Design the upright for the railing round a gantry's service platform. Zero is the top of the steel foot, 60 mm square, to which it is welded.

Round rails of 26 mm diameter butt against its sides, with centres at 560 and 1146 mm. A 4 mm toe board is welded to it between 4 and 104 mm. At the corners, rails meet the post on two adjoining sides.

The railing must take 1 kN outward at the top rail, and I want one post to bear that alone, without yielding. It stands indoors and is painted. Ten go on each machine, so 300 a year.

With centres at 560 and 1146 mm, the rails would leave 560 mm open between them, and ISO 14122-3 allows 500 mm. Moving the middle rail alone would still leave 501.5 mm on each side of it. So I ask the rails' designer to raise the middle rail's centre to 610 mm and to drop the top rail's to 1130 mm, all round the platform. That leaves 493 mm open below the middle rail and 494 mm above it, and the top rail still stands more than 1.1 m above the floor.

One post alone then sees 1 kN × 1.13 m = 1.13 kN m at its foot, and that settles the section. A square tube of 40 × 40 × 5 mm has a section modulus of about 6500 mm³ after its rounded corners, so the stress is 174 MPa. S235 yields at 235 MPa. A 30 × 30 × 4 tube would reach about 400 MPa and bend.

Square tube also gives rails and toe board flat faces to butt against, on two sides at a corner, so the rails need no notched ends.

The post is sawn square to 1152 mm. That leaves 22 mm above the top rail's centre, or 9 mm above its surface, for a weld all round. Foot, rails and toe board are welded on, so it has no holes.

The part in OpenSCAD (millimetres):

```openscad
// Fence post.

$fn = 96;

BEAM_BOTTOM = 2750;
JOIST_W = 160;
JOIST_TOP = BEAM_BOTTOM + JOIST_W;
FENCE_POST = [40, 40];
wall = 5;
r = 1.5 * wall;
FENCE_Z = [3530, 4050]; // the rails' centres, with less than 500 open above and below the middle one
FENCE_FOOT = [60, 60, 10];
FENCE_POST_L = FENCE_Z[1] + 22 - JOIST_TOP - FENCE_FOOT[2];

module rounded_rectangle(size, r) {
    offset(r = r)
        square([size[0] - 2 * r, size[1] - 2 * r], center = true);
}

// A stock section, square to the axis.
module section(size, wall, r) {
    difference() {
        rounded_rectangle(size, r);
        rounded_rectangle([size[0] - 2 * wall, size[1] - 2 * wall], r - wall);
    }
}

linear_extrude(height = FENCE_POST_L)
    section(FENCE_POST, wall, r);
```
